The elbow motor of an underwater arm comes as loose parts. This piece holds its stator, its rear bearing and its circuit board. Heights are from the face of the bearing plate below.

- Plate: a 25.02 mm pilot, 0.6 mm high, and three M1.6 threads on a 14.15 mm radius at 90, 210 and 330 degrees.
- Stator: 25 mm across, iron from 4 to 14 mm, coils 22.6 mm across from 1 to 17 mm. To be bonded; reaction 0.25 N m.
- Rear bearing: 11 mm across, from 15 to 18 mm, in line with the stator.
- Board: underside at 22.7 mm, three M1.6 screws on a 13 mm radius at 0, 140 and 230 degrees.
- Motor leads come up at 55 degrees, on a 10.4 mm radius.
- The housing's bore is 32 mm where the motor goes in, and 37.4 mm from 1.5 to 28.4 mm. A 2.2 mm wire bundle comes up in a scallop in the bore and must pass beside the motor.
- Dry, 200 a year, as light as is practical.

Stator and rear bearing must share one axis, so I turn both seats in one chucking, 25.04 and 11 mm, from 6061-T6 bar. The stator seat also fits the plate's pilot, which brings the front bearing into line. A shoulder stops the iron at 14 mm.

A full 31.8 mm cylinder would be heavy and would leave the wire bundle only 0.6 mm of play. I mill the outside down to 27.2 mm, a wall of about 1.1 mm, and leave ribs only for the three tie screws and the three board posts. Their roots are blended with 2.5 mm radii.

The tie screws' heads sit in notches 14.2 mm up, just above the stator's shoulder, and 16 mm screws reach 1.8 mm into the plate. With 12 mm screws the notches would lie 10.2 mm up, beside the stator seat. Each would cut 0.07 mm into it and open a slit 0.9 mm wide and 3.8 mm high, with burrs in the stator's way and adhesive coming through to the screw heads. The longer screws and their ribs add about 0.3 g. The end wall is 1.2 mm thick, and a ring-shaped pocket under it clears the coils by 0.5 mm while leaving a boss round the bearing. The posts rise 4 mm above the wall to carry the board, and a 3.6 mm hole lets the leads out.

The model, in FreeCAD:

```python
"""Bend motor can. The bearing plate's face lies at z = 6.3 (PLATE_TOP), so a height above that face is z - 6.3."""

import math
import FreeCAD as App
import Part
from FreeCAD import Vector

EDGE = 0.3
PITCH = {1.6: 0.35, 2: 0.4, 3: 0.5, 4: 0.7, 6: 1, 10: 1}  # this part has only M1.6
BOND = 0.04
STAND_OFF = 0.1  # between faces that must not seat before their neighbours do
SMALL_CLEAR = 1.8
SMALL_SEAT = 3.3
LONGER = 2
SHAFT_BEARING_OD = 11
SHAFT_BEARING_W = 3
BOSS_D = 13.4
PLATE_TOP = 6.3
STATOR_D = 25
STACK_Z = 10.3
STACK_L = 8
CAN_D, CAN_WALL_D, CAN_BLEND, CAN_ROOM_D = 31.8, 27.2, 2.5, 23.6
TIE_R, TIE_ANGLES, TIE_SEAT, TIE_NOTCH = 14.15, (90, 210, 330), 20.5, 3.4  # for M1.6 x 16; the notches begin above the stator's shoulder, clear of its seat
POST_R, POST_ANGLES, POST_D = 13, (0, 140, 230), 3.8
WAY_ANGLE, LEAD_R, LEAD_HOLE = 55, 10.4, 3.6  # where the motor's leads and the wire bundle pass the board
REAR_BEARING_Z, CAN_CEILING, CAN_TOP = 19.3, 21.8, 23
BOARD_Z = 27
POINT = 0.3  # length of a drill's point, in diameters

Z_AXIS = Vector(0, 0, 1)


def polar(r, angle, z=0):
    return Vector(r * math.cos(math.radians(angle)), r * math.sin(math.radians(angle)), z)


def revolved(points):
    """Solid of revolution about z from (radius, z) points."""
    corners = [Vector(r, 0, z) for r, z in points]
    face = Part.Face(Part.makePolygon(corners + corners[:1]))
    return face.revolve(Vector(0, 0, 0), Z_AXIS, 360)


def can_profile():
    top = BOARD_Z + LONGER
    deck = CAN_TOP + LONGER
    rear = REAR_BEARING_Z + LONGER
    bearing_top = rear + SHAFT_BEARING_W + STAND_OFF
    shoulder = STACK_Z + STACK_L + LONGER
    post_room = POST_R - POST_D / 2 - 0.5
    bearing = SHAFT_BEARING_OD / 2
    room = CAN_ROOM_D / 2
    stator = (STATOR_D + BOND) / 2
    outside = CAN_D / 2
    return [
        (post_room, top), (post_room, deck),
        (5, deck), (5, bearing_top),
        (bearing, bearing_top), (bearing, rear + EDGE), (bearing + EDGE, rear),
        (room, rear), (room, shoulder),
        (stator, shoulder), (stator, PLATE_TOP + 0.15), (stator + 0.15, PLATE_TOP),
        (outside - EDGE, PLATE_TOP), (outside, PLATE_TOP + EDGE),
        (outside, top - EDGE), (outside - EDGE, top),
    ]


def blend_centre(first, second):
    """Centre of the root blend between two neighbouring arcs of the outline, taken counterclockwise."""
    a, b = first[1] + CAN_BLEND, second[1] + CAN_BLEND
    way = second[0] - first[0]
    d = way.Length
    way.normalize()
    along = (a**2 - b**2 + d**2) / (2 * d)
    across = math.sqrt(a**2 - along**2)
    return first[0] + way * along + Vector(way.y, -way.x, 0) * across


def tangent_point(circle, blend):
    centre, radius, _ = circle
    return centre + (blend - centre) * (radius / (radius + CAN_BLEND))


def can_outline():
    """A thin wall, with a rib for each tie screw and each board post."""
    ribs = sorted([(a, TIE_R, SMALL_SEAT / 2) for a in TIE_ANGLES]
                  + [(a, POST_R, (POST_D + 0.2) / 2) for a in POST_ANGLES])
    circles = []  # centre, radius and a point within the arc
    for k, (angle, r, radius) in enumerate(ribs):
        circles.append((polar(r, angle), radius, polar(r + radius, angle)))
        gap = (ribs[(k + 1) % len(ribs)][0] - angle) % 360
        if gap > 25:  # closer ribs blend straight into each other
            circles.append((Vector(0, 0, 0), CAN_WALL_D / 2, polar(CAN_WALL_D / 2, angle + gap / 2)))

    blends = [blend_centre(circles[k - 1], circles[k]) for k in range(len(circles))]
    edges = []
    for k, circle in enumerate(circles):
        following = (k + 1) % len(circles)
        blend = blends[following]
        start = tangent_point(circle, blends[k])
        end = tangent_point(circle, blend)
        next_start = tangent_point(circles[following], blend)
        edges.append(Part.Arc(start, circle[2], end).toShape())
        inward = (end - blend) + (next_start - blend)
        inward.normalize()
        edges.append(Part.Arc(end, blend + inward * CAN_BLEND, next_start).toShape())  # rounds the roots of the ribs
    return Part.Face(Part.Wire(edges))


def winding_room():
    z, height = REAR_BEARING_Z + LONGER, CAN_CEILING - REAR_BEARING_Z
    room = Part.makeCylinder(CAN_ROOM_D / 2, height, Vector(0, 0, z))
    return room.cut(Part.makeCylinder(BOSS_D / 2, height, Vector(0, 0, z)))


def notch(angle):
    """Round-ended notch that runs outward from a tie screw."""
    height = CAN_TOP + LONGER - TIE_SEAT
    slot = Part.makeBox(6, TIE_NOTCH, height, Vector(TIE_R, -TIE_NOTCH / 2, TIE_SEAT))
    slot = slot.fuse(Part.makeCylinder(TIE_NOTCH / 2, height, Vector(TIE_R, 0, TIE_SEAT)))
    return slot.removeSplitter().rotated(Vector(0, 0, 0), Z_AXIS, angle)


def tapped_hole(d, depth):
    """Thread, tap drill and drill point, down from z = 0."""
    drill_d, drill_depth = d - PITCH[d], depth + 1.7 * PITCH[d]
    return revolved([(0, 0), (0, -drill_depth - POINT * drill_d), (drill_d / 2, -drill_depth),
                     (drill_d / 2, -depth), (d / 2, -depth), (d / 2, 0)])


can = can_outline().extrude(Vector(0, 0, CAN_TOP + LONGER))
posts = [Part.makeCylinder(POST_D / 2, BOARD_Z + LONGER, polar(POST_R, a)) for a in POST_ANGLES]
can = can.multiFuse(posts).removeSplitter()
can = can.common(revolved(can_profile()))
can = can.cut(winding_room())
for angle in TIE_ANGLES:
    can = can.cut(notch(angle))

# Holes
for angle in TIE_ANGLES:
    can = can.cut(Part.makeCylinder(SMALL_CLEAR / 2, TIE_SEAT - PLATE_TOP, polar(TIE_R, angle, PLATE_TOP)))
lead_depth = CAN_TOP - CAN_CEILING + 0.2
can = can.cut(Part.makeCylinder(LEAD_HOLE / 2, lead_depth, polar(LEAD_R, WAY_ANGLE, CAN_TOP + LONGER - lead_depth)))
for angle in POST_ANGLES:
    can = can.cut(tapped_hole(1.6, 3.7).translated(polar(POST_R, angle, BOARD_Z + LONGER)))

result = can.removeSplitter()
Part.show(result)
```
